This wall divides two bays of 10 kV switchgear, 840 mm deep and 1600 high. Positions are (depth, height) from the front bottom corner.

- Neighbouring flanges on both faces have 4.1 mm holes at (14 and 826, 250 and 1180), (80, 1000 and 1550) and (200 and 750, 1100 and 1589).
- Live busbars, 30 wide and 8 thick, cross at depths 295, 485 and 675, undersides at 1360. They need 125 mm of air.
- Earth bars, 8 x 30 upright, cross at (154, 60) and (154, 1243).
- M10 fixings: insulators at depths 268, 458 and 648, height 915; a cable rail at (200 and 770, 450).

The finished gear, about 340 kg, is slung from its two dividing walls, 500 mm apart, with 300 mm free above. Make one design for both: 600 a year.

A flat 2 mm sheet is enough, because the flanges on both faces stiffen it. Galvanised DX51D is laser-cut in one pass and needs no paint.

One window, 680 x 320 mm, passes all three busbars and the upper earth bar. It leaves 130 mm behind the busbars, 140 in front and over 150 above and below. The back panel's 25 mm flange reaches 5 mm into the window, so the air behind is 125 mm: just enough, with nothing to spare. The lower earth bar gets a close 8.5 x 30.5 mm slot.

For the sling, an ear 110 mm wide rises 70 mm above the top edge, with a 30 mm hole. Half the gear is 1.7 kN. It hangs on the 80 mm strip over the window, which sees about 110 MPa in bending. That holds only for an upright pull. Two slings to one hook within the 300 mm would draw each ear sideways with about 1.6 kN, 40 mm above the top edge: some 890 MPa in the 2 mm sheet, so the ear would fold. The gear must be lifted with a beam that has its shackles 500 mm apart.

Both walls get every hole, including the 11 mm ones for the cable rail, so there is only one part to stock.

The part in FreeCAD (millimetres):

```python
"""HV inner sheet."""

import FreeCAD as App
import Part
from FreeCAD import Vector

SHEET = 2
CLEAR = {4: 4.5, 5: 5.5, 6: 6.6, 8: 9, 10: 11, 12: 13.5, 16: 18}
RIVET_HOLE = 4.1
HV_DEPTH = 840
HV_H = 1600
POLE_YS = (295, 485, 675)  # behind the HV front
BAY_FLANGE = 25
SWITCH_Z = 1130
SHELL_FLANGE_T = 16
TERMINAL_R = 230
EARTH_BAR_Y = 150
EARTH_BAR_Z = 60
SENSOR_SET = -27
CLEAT_Z = 450
HV_BAR = (30, 8)
RAIL_FOOT = (65, 95, 112)


def grid(us, vs):
    return [(u, v) for u in us for v in vs]


def wide(size, middle=0):
    return middle - size / 2, middle + size / 2


def circles(d, places):
    """Cylinders through the sheet, at (y, z) places."""
    return [Part.makeCylinder(d / 2, SHEET, Vector(-SHEET / 2, y, z), Vector(1, 0, 0)) for y, z in places]


def rectangle(w, h, place, r=0):
    """A block as thick as the sheet, centred on a (y, z) place; r rounds its corners."""
    y, z = place
    block = Part.makeBox(SHEET, w, h, Vector(-SHEET / 2, y - w / 2, z - h / 2))
    if r:
        block = block.makeFillet(r, [e for e in block.Edges if e.BoundBox.XLength > SHEET / 2])
    return block


DECK_Z = SWITCH_Z - SHELL_FLANGE_T
FLANGE_RIVET, FRONT_RIVET_ZS, DECK_RIVET_YS, BULKHEAD_RIVETS = 14, (250, 1180), (200, 750), grid([80], (1000, 1550))
TOP_Z = HV_H - BAY_FLANGE  # the tops lie flanges up, and are riveted from outside
CARCASE_RIVETS = grid([HV_DEPTH - FLANGE_RIVET], FRONT_RIVET_ZS) + BULKHEAD_RIVETS + grid(DECK_RIVET_YS, [DECK_Z - FLANGE_RIVET])
CLOSING_RIVETS = grid([FLANGE_RIVET], FRONT_RIVET_ZS) + grid(DECK_RIVET_YS, [TOP_Z + FLANGE_RIVET])
PALM_Z = SWITCH_Z - TERMINAL_R + 15
SENSOR_YS, CLEAT_YS = [y + SENSOR_SET for y in POLE_YS], [y - POLE_YS[1] for y in POLE_YS]
CLEAT_RAIL_BOLTS = grid(wide(2 * (CLEAT_YS[-1] + RAIL_FOOT[1]), POLE_YS[1]), [CLEAT_Z])


def bay_sheet(depth, height):
    """An upright sheet between two bays, with an ear for a sling."""
    sheet = Part.makeBox(SHEET, depth, height, Vector(-SHEET / 2, 0, 0))
    ear = rectangle(110, 140, (0.4 * depth, height), 30)
    return sheet.fuse(ear).removeSplitter().cut(circles(30, [(0.4 * depth, height + 25)]))


cuts = circles(RIVET_HOLE, CARCASE_RIVETS + CLOSING_RIVETS)
cuts.append(rectangle(HV_BAR[1] + 0.5, HV_BAR[0] + 0.5, (EARTH_BAR_Y + HV_BAR[1] / 2, EARTH_BAR_Z)))
cuts.append(rectangle(680, 320, (POLE_YS[1] - 5, SWITCH_Z + TERMINAL_R), 20))  # the sheet stays 130 or more from the busbars
cuts += circles(CLEAR[10], grid(SENSOR_YS, [PALM_Z]) + CLEAT_RAIL_BOLTS)

result = bay_sheet(HV_DEPTH, HV_H).cut(cuts)
Part.show(result)
```
